Background: the frame round the upper doorway of a delivery robot's cabin. A soft door gasket sticks to its front, and a plastic tub for the goods, which rests on pads of its own, is screwed to its back. Guests see it and touch it.
- Datum: middle of the sill; x across, z up, mm. A plate closes the space above at z 220.
- Uprights behind it, 16 mm wide, with M4 threads at (±176, 44) and (±176, 161).
- Tub screws, M4: (±151, 44), (±151, 161).
- The tub's mouth is 270 wide, from z 24 to 185, with 14 mm corners.
- The gasket is a flat frame 6 mm wide round that mouth; the door presses it with about 21 N.
- A door link and a latch striker pass through its plane in the top 15 mm, at x −120 to −60 and 90 to 150.
- Wiped with cleaner daily.
- 1,000 a year.

The gasket needs a flat, smooth ring and only 21 N acts on it, so a plain sheet will do: 2 mm aluminium 5052-H32, laser cut and powder coated for looks and cleaning. It has no bends. The laser leaves its edges square, and guests reach through the doorway: all edges are deburred and broken by 0.4 mm on both faces before coating. At the doorway this leaves 5.6 mm of the gasket's 6 mm to stick to the flat.

The sheet is 368 mm wide, flush with the outer faces of the uprights, and 219 mm high, which leaves 0.5 mm at sill and top plate. The doorway is the same size as the tub's mouth, so there is no ledge to catch goods or dirt, only two grooves of 0.4 mm, where the broken edges meet the tub and the gasket.

Eight 4.5 mm holes take the screws. The outer four go into the uprights, the inner four hold the tub.

Two notches in the top edge, 64 mm wide, let link and striker through. They end at z 203, and the gasket's upper edge is at 191, so 12 mm of metal is left above the seal there.

The model, in CadQuery:

```python
"""Upper fascia, drawn flat: y is the height above the sill, and z runs from the tub's side (0) to the front."""

import math
import cadquery as cq

SIDES = (-1, 1)
CLEAR = {3: 3.4, 4: 4.5, 5: 5.5, 6: 6.6, 8: 9}  # clearance holes, ISO 273 medium
LINER_SCREW_X = 151
LINER_HEIGHTS = {"lower": 254, "upper": 185}
FLOOR_TOP = 470
SHELF_TOP, PANEL_T = 790, 3
ROOF_Z = 1013
SPACER = 25
UPRIGHT = 16
UPRIGHT_X = 176
SILLS = {"lower": FLOOR_TOP, "upper": SHELF_TOP}
LINTELS = {"lower": SHELF_TOP - 2 * PANEL_T - SPACER, "upper": ROOF_Z - PANEL_T}  # undersides of the plates that close the spaces above the doorways
FASCIA_T, OPENING_HALF, OPENING_SILL, OPENING_HEAD = 2, 135, 24, 35
FASCIA_HALF = UPRIGHT_X + UPRIGHT / 2
FASCIA_BREAK = 0.4  # guests reach through the doorway: all edges are broken on both faces
PAN_DROP = 14
DOOR_PIN = (-111, -163)
STRIKER_SCREWS = [(112, -160), (126, -160)]


def liner_screws(door):
    """Heights count from the sill."""
    return [(math.copysign(LINER_SCREW_X, x), z) for x, z in fascia_screws(door)]


def fascia_screws(door):
    """Heights count from the sill."""
    return [(s * UPRIGHT_X, z) for s in SIDES for z in (44, LINER_HEIGHTS[door] - 24)]


def doorway(door):
    low, high = OPENING_SILL, LINTELS[door] - SILLS[door] - OPENING_HEAD
    return (
        cq.Workplane("XY", origin=(0, (low + high) / 2, 0))
        .rect(2 * OPENING_HALF, high - low)
        .extrude(FASCIA_T)
        .edges("|Z")
        .fillet(14)
    )


door = "upper"

height = LINTELS[door] - SILLS[door]

# for link and striker
notches = (
    cq.Workplane("XY")
    .pushPoints([(DOOR_PIN[0] + 21, height), (STRIKER_SCREWS[0][0] + 8, height)])
    .rect(64, 2 * PAN_DROP + 6)
    .extrude(FASCIA_T)
    .edges("|Z")
    .fillet(3)
)

screw_holes = (
    cq.Workplane("XY")
    .pushPoints(fascia_screws(door) + liner_screws(door))
    .circle(CLEAR[4] / 2)
    .extrude(FASCIA_T)
)

frame = (
    cq.Workplane("XY", origin=(0, height / 2, 0))
    .rect(2 * FASCIA_HALF, height - 1)
    .extrude(FASCIA_T)
    .edges("|Z")
    .fillet(3)
    .cut(doorway(door))
    .cut(screw_holes)
    .cut(notches)
    .faces("|Z")
    .edges()
    .chamfer(FASCIA_BREAK)
)

result = frame
```
